A biscuit joiner tends to creep sideways along the board's edge as its blade bites. Two grip pads on its front face, one each side of the blade slot, must stop that.

- Each sits in a pocket 15 mm wide, 7 mm high and 1.7 mm deep, whose inner end opens into the blade slot.
- The blade passes 3 mm from that open end, so the pad must not bulge or come loose.
- It must touch the board before the metal does, yet take no more than 0.5 mm off the slot's depth.
- The tool is pushed against the board with up to 200 N.
- It must not mark bare wood; fine dust is always present.
- 80,000 a year, two to a tool.

Grip on bare wood without marks calls for a non-marking rubber. The pad is a plain block, so it is cut from 2 mm sheet with a steel-rule die; a mould would add cost and no function.

At 2 mm thick in a 1.7 mm pocket, it stands 0.3 mm proud. It meets the board first, and even if it did not compress at all the slot would lose only 0.3 mm of the 0.5 allowed. In plan it measures 14.6 x 6.6 mm, 0.2 mm clear all round. A steel-rule die holds rubber to about ±0.25 mm, and the largest pad, 14.85 x 6.85 mm, still drops in. With only 0.05 mm all round, a pad could come out 7.15 mm high, 0.15 mm too high for its pocket, and be squeezed towards the blade. Corners of 0.5 mm radius suit the die. Glue on the pocket's floor holds it.

The model, in FreeCAD:

```python
"""Anti-slip pad."""

import FreeCAD as App
import Part
from FreeCAD import Vector

SLOT_H = 7
PAD_W = 15
PAD_T = 2
PLAY = 0.4  # in all; a steel-rule die holds rubber to about 0.25 either way

length = PAD_W - PLAY
width = SLOT_H - PLAY

pad = Part.makeBox(length, width, PAD_T, Vector(-length / 2, -width / 2, 0))
upright = [
    e for e in pad.Edges
    if abs(e.Vertexes[0].Z - e.Vertexes[1].Z) > PAD_T / 2
]
result = pad.makeFillet(0.5, upright)

Part.show(result)
```
